At the top of a crawler's parallelogram lift, one part joins the arm pivots, the camera and the hoisting point. From the rear pivot axis, the front pivot axis is 83 mm forward and 37 mm down, and the arms' inner faces are 56 mm apart at the rear and 50 mm at the front; the camera's mount meets a vertical face 126 mm forward, centred 30 mm down, with a 26 mm boss reaching 20 mm in and four M4 screws spaced 23 × 42 mm. A lid with the lifting loop sits on top and carries up to 380 N, its tongue 16 mm wide and 11 mm deep with nuts and rod ends 5 mm below; the head weighs 2.8 kg, a gas strut pushes with 70 N on the outer end of each rear pivot, 46.5 mm from the middle, two cables enter through the front pivots, and when folded an obstacle lies 73 mm below the rear pivot, in floodwater. The yearly need is 150.

All the interfaces must hold their places relative to each other, so one block carries them. It is milled on five sides from 6061-T6 plate, which keeps the lifted mass low.

The block is 34 mm wide and leaves room for pivot collars inside the arms. The rear pivots screw into M10 × 1 threads 14 mm deep. The front ones pass through 9 mm walls into a central slot, where the cables emerge.

A 16 mm wide slot in the top takes the lid's tongue, with room below it for nuts and rod ends. Four M4 cross screws hold the lid. The loop's middle is 39 mm ahead of the rear pair and 14 mm behind the front pair, so each front screw carries about 380 × 39 / 53 / 2 = 140 N in shear.

The front face is 76 mm high and has a 26.1 mm bore for the mount's boss. A smaller hole behind it leads the camera's cable through. The lowest point is 57 mm below the rear pivot, 16 mm clear of the obstacle. A 5 mm hole in the bottom lets out the second cable and drains the slot. This 2.4 mm cable comes out straight above the obstacle and must turn forward on a radius of 10 mm, which leaves 16 − 10 − 1.2 = 4.8 mm under it; if it hangs lower, the folding lift can pinch it.

CAD program (FreeCAD, mm):

```python
"""Head carrier."""

import math
import FreeCAD as App
import Part
from FreeCAD import Vector

FRONT_DY, FRONT_DZ = -83, -37  # from a rear pivot to its front pivot
SOCKET_BOSS_D = 26
CARRIER_HALF, CARRIER_TOP, CARRIER_BOTTOM, CARRIER_FRONT, CAMERA_DROP = 17, 19, -57, -126, 30
LID_FROM = -106
LID_TO = -12
TONGUE_W = 16
LID_SCREWS, LID_SCREW_Z = (-21, -74), 13
MOUNT_SCREWS = [(x, y) for x in (-11.5, 11.5) for y in (-21, 21)]
MOUNT_BACK = -20
PITCH = {1.6: 0.35, 2: 0.4, 2.5: 0.45, 3: 0.5, 4: 0.7, 5: 0.8, 6: 1, 8: 1.25}  # ISO 261
CLEAR = {1.6: 1.8, 2: 2.4, 2.5: 2.9, 3: 3.4, 4: 4.5, 5: 5.5, 6: 6.6, 8: 9}  # ISO 273
HEAD = {2: 3.8, 2.5: 4.5, 3: 5.5, 4: 7, 5: 8.5, 6: 10, 8: 13}  # ISO 4762
DOWN = Vector(0, 0, -1)
AHEAD = Vector(0, -1, 0)
SIDES = (-1, 1)


def bore(place, out, d, depth, lead=0):
    """A flat-bottomed seat, with a lead-in chamfer."""
    inward = out * -1
    tools = [Part.makeCylinder(d / 2, depth, place, inward)]
    if lead:
        tools.append(Part.makeCone(d / 2 + lead, d / 2, lead, place, inward))
    return tools


def tap(place, out, m, depth, run=3):
    """A blind thread, drilled some pitches deeper."""
    inward = out * -1
    core, floor = (m - PITCH[m]) / 2, depth + run * PITCH[m]
    return [
        Part.makeCylinder(m / 2, depth, place, inward),
        Part.makeCylinder(core, floor, place, inward),
        Part.makeCone(core, 0, 0.36 * core, place + inward * floor, inward),
    ]


def counterbore(place, out, m, sunk, depth):
    """For ISO 4762."""
    inward = out * -1
    r, top = CLEAR[m] / 2, math.ceil(HEAD[m] * 2 + 1) / 4
    return [Part.makeCylinder(top, sunk, place, inward), Part.makeCylinder(r, depth, place, inward)]


def rounded(w, h, r, y, z, height):
    """A block with rounded upright edges, centred on (0, y), that stands on z."""
    block = Part.makeBox(w, h, height, Vector(-w / 2, y - h / 2, z))
    return block.makeFillet(r, [e for e in block.Edges if e.BoundBox.ZLength > height / 2])


STRUT_THREAD = 12
MOUNT_FACE = Vector(0, CARRIER_FRONT, -CAMERA_DROP)
RING_LEAD_Y = LID_FROM + 7


def make_head_carrier():
    points = [(0, 14), (LID_TO + 2, CARRIER_TOP), (CARRIER_FRONT, CARRIER_TOP), (CARRIER_FRONT, CARRIER_BOTTOM), (-80, CARRIER_BOTTOM), (-68, -47), (-54, -14), (0, -14)]
    points = [Vector(-CARRIER_HALF, y, z) for y, z in points]
    nose = Part.Arc(points[-1], Vector(-CARRIER_HALF, 14, 0), points[0]).toShape()
    outline = Part.Wire(Part.makePolygon(points).Edges + [nose])
    carrier = Part.Face(outline).extrude(Vector(2 * CARRIER_HALF, 0, 0))

    corners = []
    for e in carrier.Edges:
        c = e.CenterOfMass
        if e.BoundBox.XLength > CARRIER_HALF and (abs(c.y + 54) < 0.1 or abs(c.y) < 0.1 < c.z):
            corners.append(e)
    carrier = carrier.makeFillet(12, corners)

    carrier = carrier.cut(rounded(TONGUE_W, LID_TO - LID_FROM - 4, 6.5, (LID_FROM + LID_TO) / 2, 1, CARRIER_TOP))
    carrier = carrier.cut(rounded(TONGUE_W, 30, 6.5, LID_FROM + 17, FRONT_DZ - 6, 50))
    carrier = carrier.removeSplitter()

    holes = []
    for s in SIDES:
        out = Vector(s, 0, 0)
        holes += bore(Vector(s * CARRIER_HALF, FRONT_DY, FRONT_DZ), out, 10, 10)  # M10 x 1
        holes += bore(Vector(s * CARRIER_HALF, 0, 0), out, 10, STRUT_THREAD + 2)  # M10 x 1
        for y in LID_SCREWS:
            holes += counterbore(Vector(s * CARRIER_HALF, y, LID_SCREW_Z), out, 4, 4, 12)
    holes += bore(Vector(CARRIER_HALF, 0, 0), Vector(1, 0, 0), 9, 2 * CARRIER_HALF)
    holes += bore(MOUNT_FACE, AHEAD, SOCKET_BOSS_D + 0.1, 0.5 - MOUNT_BACK, 0.5)
    holes += bore(MOUNT_FACE, AHEAD, 10, 5 - MOUNT_BACK)
    holes += bore(Vector(0, RING_LEAD_Y, CARRIER_BOTTOM), DOWN, 5, 15)  # for the second cable, and to drain the slot
    for x, y in MOUNT_SCREWS:
        holes += tap(MOUNT_FACE + Vector(x, 0, y), AHEAD, 4, 12)
    for hole in holes:
        carrier = carrier.cut(hole)
    return carrier.removeSplitter()


result = make_head_carrier()
Part.show(result)
```
